600,000 a year are needed of the plate that backs a filter membrane and closes a window in a clear polycarbonate sample vessel.

The datum is the window's centre on the vessel's outer face, which leans 3° from upright. The wall is 2.0 mm thick. At its inner face the window is 19.2 × 30.2 mm, with corners R1.8 above and R3.1 below, and it opens outward at 4° a side. Round its mouth are a 0.4 mm chamfer and a recess, 21.6 × 32.6 mm across and 0.25 deep. The surrounding tube leaves 2 mm above the outer face.

The membrane is 18.6 × 29.6 × 0.2 mm, with a working area of 17 × 28 mm, and must lie flush with the vessel's inner face. In a centrifuge, sample presses on it with up to 18 bar at its foot, 730 N in all, outward. Filtrate must drain away behind it, and stop 10.8 mm down the face. No sample may pass round the edge.

With 730 N pushing the plate out of its window, the joint decides the shape. Polycarbonate, the vessel's own resin, can be welded to it ultrasonically. The 2 mm boss is moulded 0.2 mm a side larger than the window and melts in over about 96 × 1.5 mm: 730/144 = 5 MPa in shear. A 22.8 × 33 mm rim, 1.5 thick, stops it on the outer face. A mandrel in the vessel dams the melt, 0.2 × 1.5 = 0.30 mm² in section, and turns it back into the recess. Beside the boss that holds only 0.86 × 0.25 = 0.21 mm², so as drawn the rim stands off or flashes. Before the plate is made, the rim's underside needs a groove round the boss, 0.86 wide and 0.2 deep, for 0.17 mm² more; the model still lacks this groove. The boss has the window's unlike corners: before welding it enters 0.45 mm, but upside down two corners stop it at 0.25 mm. The horn could melt them in, so check that the rim's notch is at the top before welding.

The membrane lies in a 0.2 mm deep seat, heat-sealed to it over 0.8 mm all round, so that no sample passes the edge. Seventeen grooves, 0.5 wide and 0.3 deep at 1 mm pitch, leave lands that support it. They run down to a gallery with six 1 mm drains and two 1.2 mm square ports, whose lower edge is 10.8 mm below centre.

Free at its edges, the pierced 2.8 mm behind the gallery would pass 0.75 × 1.8 × (19.2/2.8)² = 63 MPa. Yield is 62; burst tests decide.

The part in CadQuery (millimetres):

```python
"""Panel. The rim lands on the body at z = 0; the boss below it carries the membrane in a shallow seat."""

import cadquery as cq

STEP_DRAFT = 10
CHAMBER_WALL = 2
ACTIVE_W, ACTIVE_H = 17, 28  # a vessel has two panels: 2 x 17 x 28 = 9.5 cm2
HEAD_R, FOOT_R = 0.7, 2  # unlike corners: before welding, a panel with its drains up stands 0.2 higher in its window
SEAL_W, SEAT_PLAY, WINDOW_OUT = 0.8, 0.05, 1.1  # heat seal, the membrane's seat and the window round the active area
PANEL_W, PANEL_H, PANEL_R, PANEL_T, PANEL_EDGE_R, PANEL_DRAFT = 22.8, 33, 3, 1.5, 0.6, 4
NOTCH_W, NOTCH_L, NOTCH_DEEP = 7, 1.2, 0.4
GROOVES, GROOVE_PITCH, GROOVE_W = 17, 1, 0.5
DRAINS, DRAIN_PITCH, DRAIN_D, DRAIN_AT, GALLERY_W = 6, 2.2, 1, -10.2, 1.2
MEMBRANE_T, GROOVE_DEEP, GALLERY_DEEP, DRAIN_DRAFT = 0.2, 0.3, 0.5, 1
SHEAR = 0.2
BOSS_H = CHAMBER_WALL - MEMBRANE_T


def active_outline(out):
    """The outline of the active membrane, grown by out."""
    return (
        cq.Sketch()
        .rect(ACTIVE_W + 2 * out, ACTIVE_H + 2 * out)
        .vertices("<Y")
        .fillet(FOOT_R + out)
        .reset()
        .vertices(">Y")
        .fillet(HEAD_R + out)
        .reset()
    )


face = cq.Workplane("XY", origin=(0, 0, -CHAMBER_WALL))

panel = (
    cq.Workplane("XY")
    .placeSketch(cq.Sketch().rect(PANEL_W, PANEL_H).vertices().fillet(PANEL_R).reset())
    .extrude(PANEL_T, taper=PANEL_DRAFT)
    .faces(">Z")
    .edges()
    .fillet(PANEL_EDGE_R)
)
notch = (
    cq.Workplane("XY", origin=(0, PANEL_H / 2, PANEL_T))
    .rect(NOTCH_W, 2 * NOTCH_L)
    .extrude(-NOTCH_DEEP, taper=PANEL_DRAFT)
)

# The boss is drawn as moulded, larger than its window by what the weld melts
boss = face.placeSketch(active_outline(WINDOW_OUT + SHEAR)).extrude(CHAMBER_WALL, taper=-PANEL_DRAFT)
seat = face.placeSketch(active_outline(SEAL_W + SEAT_PLAY)).extrude(MEMBRANE_T)

grooves = (
    cq.Workplane("XY", origin=(0, (ACTIVE_H / 2 + DRAIN_AT) / 2, -BOSS_H))
    .rarray(GROOVE_PITCH, GROOVE_PITCH, GROOVES, 1)
    .rect(GROOVE_W, ACTIVE_H / 2 - DRAIN_AT)
    .extrude(GROOVE_DEEP, taper=STEP_DRAFT)
)
gallery = (  # the gallery gathers the grooves
    cq.Workplane("XY", origin=(0, DRAIN_AT, -BOSS_H))
    .rect(ACTIVE_W, GALLERY_W)
    .extrude(GALLERY_DEEP, taper=DRAIN_DRAFT)
)
drains = (  # their sill is the dead stop: the vessel keeps 245 uL in a centrifuge's swinging bucket, 130 in a rotor at 35 degrees with a panel facing up, but next to none edge-on
    cq.Workplane("XY", origin=(0, DRAIN_AT, -BOSS_H))
    .rarray(DRAIN_PITCH, DRAIN_PITCH, DRAINS, 1)
    .circle(DRAIN_D / 2)
    .extrude(BOSS_H + PANEL_T, taper=DRAIN_DRAFT)
)
end_drains = (
    cq.Workplane("XY", origin=(0, DRAIN_AT, -BOSS_H))
    .rarray(ACTIVE_W - GALLERY_W, GALLERY_W, 2, 1)
    .rect(GALLERY_W, GALLERY_W)
    .extrude(BOSS_H + PANEL_T, taper=DRAIN_DRAFT)
)

result = (
    panel.cut(notch)
    .union(boss)
    .cut(seat)
    .cut(grooves)
    .cut(gallery)
    .cut(drains)
    .cut(end_drains)
)
```
